The foot bolts a robot arm to its stand and lets its cable in. Heights from the stand's face, angles from the first pin.

- Stand: four M8 cap screws from 45°, tightened from above, and two 8 mm pins at 0° and 180°, on a 170 mm circle.
- First joint: ring face at 93.7 mm, 110 to 123 mm across, with twelve radial teeth, 1.2 mm high, 6 mm wide, with 30° flanks; the one at 0° is 10 mm wide.
- Clamp: pulls on a 30° cone from 2.2 mm below that face to a 117 mm neck.
- Sealing band: 150 mm shoulder, 6 mm below the face.
- Cable gland: M16 × 1.5, 24 mm seat, at 270°, 15 mm up.
- Bottom cover: 155.4 × 1.5 mm, four M3 screws on a 146 mm circle from 30°, all sunk.
- Emergency stop: 500 N·m tipping or turning.
- 4,000 a year, IP54.

Nearly everything here is round about one axis, so I turn the foot from thick 6061-T6 tube, mill the rest, then tumble and anodise it.

The base is 190 mm across, which encloses the 14 mm counterbores on the 170 mm circle. A cone leads up to the 150 mm shoulder. The 138 mm bore leaves room for the wires.

Vee-shaped pockets open upward, so a key reaches the screws from above. Their heads sink 8.5 mm and clamp 15.5 mm of metal. Between pocket and bore 9 mm remain.

The coupling's notches are 1.4 mm deep, so the ring faces meet and the teeth's tips stay clear. The wide notch has 0.6 mm of play: it only sets the position, and eleven teeth carry the torque. The neck is the weakest ring, 110 to 117 mm across: 500,000 / 34,400 = 15 MPa, which is low for this alloy.

A 5 mm recess below takes the 1.5 mm cover and 3 mm screw heads, with 0.5 mm to spare.

CAD program (build123d, mm):

```python
"""Foot."""

import math
from dataclasses import dataclass
from build123d import *

SHOULDER_HEIGHT = 180.7
UPPER_OFFSET = 176
PITCH = {2: 0.4, 3: 0.5, 4: 0.7, 5: 0.8, 6: 1.0}
RUN_OUT = 3  # pitches of core hole under a blind thread
LEAD_IN = 0.5
FLANK = math.tan(math.radians(30))
TEETH = 12
TOOTH = 6
WIDE_TOOTH = 10
NOTCH_DEPTH, NOTCH_PLAY, WIDE_NOTCH = 1.4, 0.04, WIDE_TOOTH + 0.6  # the wide tooth stands free; the eleven others bear the torque
CREST = 2.2
THROAT = 3
KEY_THREAD = 8
SHIELD = 3
SHIELD_LIP = 1.5
BEARING_WIDTH = 7
SNAP_GROOVE = 1.6
SPRING_ROOM = 1
AXLE_SEAT = 12
STAR_THICK = 2
FRICTION_WASHER = 1
DISC_CONE = 0.3
CLUTCH_LENGTH = 10
LOWER_STANDOFF = 20
MIDDLE_STANDOFF = 12
HEAT_PLATE, PAD, BOARD, COVER = 3, 0.5, 1.6, 1.5
READER_SIZE = (7, 16)
READER_GAP = 0.4
OUTPUT_RING = 3


@dataclass(frozen=True)
class Module:
    """A joint module. z is its axis, from the housing's edge toward the cap; the side port points to +x."""
    name: str
    radius: float
    wall: float
    port_z: float  # height of the port's axis
    port_x: float  # the port's coupling face
    band: float  # width of the black ring
    blend: float  # between barrel and port
    rim_z: float
    slant: float
    top_z: float
    cap_round: float
    post_r: float  # standoffs and cap screws
    post_angles: tuple
    top_standoff: int
    bore_r: float  # inside of the coupling
    neck_r: float
    crest_r: float
    band_r: float  # what the black ring lies on
    clamp_screw: tuple  # distance from the axis, head's seat, length
    frame: int  # strain wave size: pitch circle in tenths of an inch
    gear_z: float
    gear_width: float
    gear_r: float
    race_r: float
    spline_r: float
    spline_width: float
    bolt: int
    gear_bolt_r: float
    gear_bolt_length: int
    out_bolt_r: float
    out_bolt_length: int
    web: float  # of the output flange
    o_rings: tuple  # bores of the one in the output flange and the one on the motor shield
    motor: tuple  # outside, stack, end winding, stator bore, rotor bore
    winding: tuple  # slots, poles, bare rim of the stack
    journal: int  # the motor shaft in its bearings
    nose: int  # both its ends
    shaft_bore: float
    key: tuple  # width, length
    circlip: tuple  # thickness, groove's diameter, lug, width, gap
    axle: tuple  # outside, rear seat, bore
    wave: tuple  # the bearings' spring: thickness, free height
    discs: tuple  # the brake's springs: number, outside, bore, thickness, free cone
    brake_r: float
    plug_x: float  # the outer row of plugs
    flat_x: float  # the board's edge, where the wires pass
    wire: float

    port_r = property(lambda s: s.radius - 1)
    clamped = property(lambda s: bool(s.clamp_screw))
    face_z = property(lambda s: -s.band / 2 if s.clamped else -s.band)  # the output's coupling face
    shoulder_x = property(lambda s: s.port_x - s.band - s.face_z)
    port_wall_x = property(lambda s: s.shoulder_x - (s.wall + 2.5 if s.clamped else KEY_THREAD))
    throat_r = property(lambda s: s.bore_r - THROAT if s.clamped else s.bore_r)
    throat_depth = property(lambda s: s.port_x - s.port_wall_x + 0.5)
    pitch_r = property(lambda s: s.frame * 1.27)
    ring_z = property(lambda s: s.gear_z + s.spline_width + 1)  # where the gear's screws bear
    seat_z = property(lambda s: s.gear_z + s.gear_width)
    gear_thread = property(lambda s: s.ring_z + s.gear_bolt_length - s.seat_z + 1.5)
    shield_r = property(lambda s: s.gear_bolt_r - s.bolt)
    bearing_r = property(lambda s: s.journal / 2 + 6)
    front_bearing_z = property(lambda s: s.seat_z + SHIELD - SHIELD_LIP - BEARING_WIDTH)
    shield_seal_z = property(lambda s: s.front_bearing_z - SNAP_GROOVE - 1.4)
    stator_z = property(lambda s: s.seat_z + SHIELD + 1.5 + s.motor[2])
    stator_end = property(lambda s: s.stator_z + s.motor[1])
    window_z = property(lambda s: s.stator_end + 1.5)  # the motor's leads leave toward the port
    rear_bearing_z = property(lambda s: s.stator_end + 2.5)
    rear_z = property(lambda s: s.rear_bearing_z + BEARING_WIDTH + SPRING_ROOM + 1.5)
    cam_z = property(lambda s: s.gear_z + 1)
    cam_end = property(lambda s: s.cam_z + s.key[1] + 4)
    clutch_z = property(lambda s: s.rear_z + 1)
    star_z = property(lambda s: s.clutch_z + FRICTION_WASHER)
    discs_z = property(lambda s: s.star_z + STAR_THICK + FRICTION_WASHER)
    motor_ring_z = property(lambda s: s.discs_z + s.discs[0] * s.discs[3] + DISC_CONE)
    clutch_end = property(lambda s: s.clutch_z + CLUTCH_LENGTH)
    output_ring_z = property(lambda s: s.plate_z - 1.5 - OUTPUT_RING)
    plate_z = property(lambda s: s.rear_z + LOWER_STANDOFF)
    plate_r = property(lambda s: s.post_r + 5)
    drop_x = property(lambda s: s.post_r + 3)  # where the wires run down to the port
    board_z = property(lambda s: s.plate_z + HEAT_PLATE + PAD)
    cover_z = property(lambda s: s.board_z + BOARD + MIDDLE_STANDOFF)
    boss_z = property(lambda s: s.cover_z + COVER + s.top_standoff)
    hub_z = property(lambda s: s.gear_z - 7.5 - AXLE_SEAT)  # outer end of the flange's hub and the wire axle
    axle_end = property(lambda s: s.cover_z - 8)
    axle_seat_r = property(lambda s: s.axle[0] / 2 - 1)
    axle_bearing_r = property(lambda s: s.axle[1] / 2 + 3)
    encoder_r = property(lambda s: s.nose / 2 + 5)
    reader_r = property(lambda s: s.encoder_r + READER_GAP + READER_SIZE[0] / 2)
    dowel_angles = property(lambda s: (s.post_angles[0] + 30, s.post_angles[0] + 210))
    port = property(lambda s: Plane((s.port_x, 0, s.port_z), x_dir=(0, 0, 1), z_dir=(1, 0, 0)))

    def rim(self, lift=0):
        return Plane((0, 0, self.rim_z + lift)).rotated((0, -self.slant, 0))


LARGE = Module("Large", radius=75.5, wall=4, port_z=81, port_x=UPPER_OFFSET - 81 - 6, band=12, blend=6, rim_z=135, slant=18, top_z=173, cap_round=15,
               post_r=65.5, post_angles=tuple(range(30, 360, 60)), top_standoff=25, bore_r=55, neck_r=58.5, crest_r=61.5, band_r=73, clamp_screw=(67, 10, 20),
               frame=32, gear_z=6, gear_width=42, gear_r=71, race_r=57, spline_r=55, spline_width=14, bolt=5, gear_bolt_r=66, gear_bolt_length=35,
               out_bolt_r=50, out_bolt_length=30, web=8, o_rings=(85, 118), motor=(115, 25, 6.5, 87, 72), winding=(24, 28, 2.8), journal=40, nose=30, shaft_bore=22, key=(5, 14), circlip=(1.5, 28.6, 5, 3.5, 4.2),
               axle=(18, 17, 14), wave=(0.6, 2.5), discs=(4, 46.5, 30.5, 0.6, 0.9), brake_r=40, plug_x=44, flat_x=62, wire=2.4)
FOOT_R, FOOT_RIM, FOOT_BORE, FOOT_BOLT_R, FOOT_HOLE = 95, 20, 69, 85, 8.5
FOOT_TOP = SHOULDER_HEIGHT - LARGE.port_z + LARGE.face_z
FOOT_BOLTS, FOOT_SEAT, FOOT_POCKET, FOOT_POCKET_ANGLE = (45, 135, 225, 315), 24, 7, 45  # the vee-shaped pockets for the bolts' heads
FOOT_SINK = 8.5  # the heads of the stand's bolts lie sunk in the pockets' floors
FOOT_PINS, FOOT_PIN, FOOT_PIN_DEPTH = (0, 180), 8, 10
FOOT_RECESS, FOOT_RECESS_R, FOOT_SCREW_R, FOOT_SCREWS = 5, 78, 73, (30, 120, 210, 300)
GLAND_Z = 15
GLAND_THREAD = (16, 1.5)
GLAND_DEPTH = 15
GLAND_SEAT = 92
GLAND_SPOT = 24
UP, DOWN = (Align.CENTER, Align.CENTER, Align.MIN), (Align.CENTER, Align.CENTER, Align.MAX)


def polar(radius, angle, *z):
    return (radius * math.cos(math.radians(angle)), radius * math.sin(math.radians(angle)), *z)


def around(radius, angles, *z):
    return [polar(radius, angle, *z) for angle in angles]


def outline(corners, plane=Plane.XZ):
    """A sketch through corners (u, v). A third number rounds the corner, a negative one chamfers it."""
    with BuildSketch(plane) as sketch:
        with BuildLine():
            Polyline(*[corner[:2] for corner in corners], close=True)
        make_face()
        for u, v, size in (corner for corner in corners if len(corner) > 2):
            vertex = sketch.vertices().sort_by_distance((u, v, 0))[0]
            fillet(vertex, size) if size > 0 else chamfer(vertex, -size)
    return sketch.sketch


def tapped(size, depth):
    """Blind threads at the current locations, with the core hole under them."""
    Cylinder(size / 2, depth, align=DOWN, mode=Mode.SUBTRACT)
    Cylinder((size - PITCH[size]) / 2, depth + RUN_OUT * PITCH[size], align=DOWN, mode=Mode.SUBTRACT)


def tooth_bars(j, height, play=0, wide=WIDE_TOOTH):
    """Radial teeth with 30 degree flanks, hanging from z = 0."""
    with BuildPart() as bars:
        for k in range(TEETH):
            half = ((TOOTH if k else wide) + play) / 2
            plane = Plane.YZ.rotated((0, 0, k * 360 / TEETH)).offset(j.bore_r - 2)
            section = outline([(-half, 0), (-half + FLANK * height, -height), (half - FLANK * height, -height), (half, 0)], plane)
            extrude(section, j.crest_r - j.bore_r + 4, dir=plane.z_dir)
    return bars.part


def vee_root(j):
    return CREST + FLANK * (j.crest_r - j.neck_r)


def socket_corners(j, z=0):
    """The notched half of a clamp coupling, from the neck to the bore; its face lies at z."""
    return [(j.neck_r, z - j.band / 2), (j.neck_r, z - vee_root(j)), (j.crest_r, z - CREST), (j.crest_r, z), (j.bore_r, z)]


def foot_corners():
    shoulder = FOOT_TOP - LARGE.band / 2
    return [(FOOT_RECESS_R, 0), (FOOT_R, 0, -LEAD_IN), (FOOT_R, FOOT_RIM, 10), (LARGE.radius - 0.5, shoulder), *socket_corners(LARGE, FOOT_TOP),
            (LARGE.bore_r, shoulder - 6), (FOOT_BORE, shoulder - 12, 5), (FOOT_BORE, FOOT_RECESS), (FOOT_RECESS_R, FOOT_RECESS)]


GLAND = Plane((0, -GLAND_SEAT, GLAND_Z), z_dir=(0, -1, 0))

with BuildPart() as foot:
    revolve(outline(foot_corners()), Axis.Z)
    with Locations((0, 0, FOOT_TOP)):
        add(tooth_bars(LARGE, NOTCH_DEPTH, NOTCH_PLAY, WIDE_NOTCH), mode=Mode.SUBTRACT)
    with BuildSketch(Plane.XY.offset(FOOT_SEAT)):
        apex = FOOT_BOLT_R - FOOT_POCKET / math.sin(math.radians(FOOT_POCKET_ANGLE))
        out, side = polar(35, FOOT_POCKET_ANGLE)
        with PolarLocations(0, len(FOOT_BOLTS), FOOT_BOLTS[0]):
            add(outline([(apex, 0, FOOT_POCKET), (apex + out, -side), (apex + out, side)], Plane.XY))
    extrude(amount=FOOT_TOP, mode=Mode.SUBTRACT)
    with Locations(around(FOOT_BOLT_R, FOOT_BOLTS, FOOT_SEAT)):
        Hole(FOOT_HOLE / 2)
        Cylinder(FOOT_POCKET, FOOT_SINK, align=DOWN, mode=Mode.SUBTRACT)
    with Locations(around(FOOT_BOLT_R, FOOT_PINS)):
        Cylinder(FOOT_PIN / 2, FOOT_PIN_DEPTH, align=UP, mode=Mode.SUBTRACT)
    with Locations([Plane(at, z_dir=(0, 0, -1)) for at in around(FOOT_SCREW_R, FOOT_SCREWS, FOOT_RECESS)]):
        tapped(3, 8)
    with Locations(GLAND):
        Cylinder(GLAND_SPOT / 2, 10, align=UP, mode=Mode.SUBTRACT)
        Cylinder(GLAND_THREAD[0] / 2, GLAND_DEPTH + 3, align=DOWN, mode=Mode.SUBTRACT)
        Cylinder((GLAND_THREAD[0] - GLAND_THREAD[1]) / 2, 30, align=DOWN, mode=Mode.SUBTRACT)

result = foot.part
```
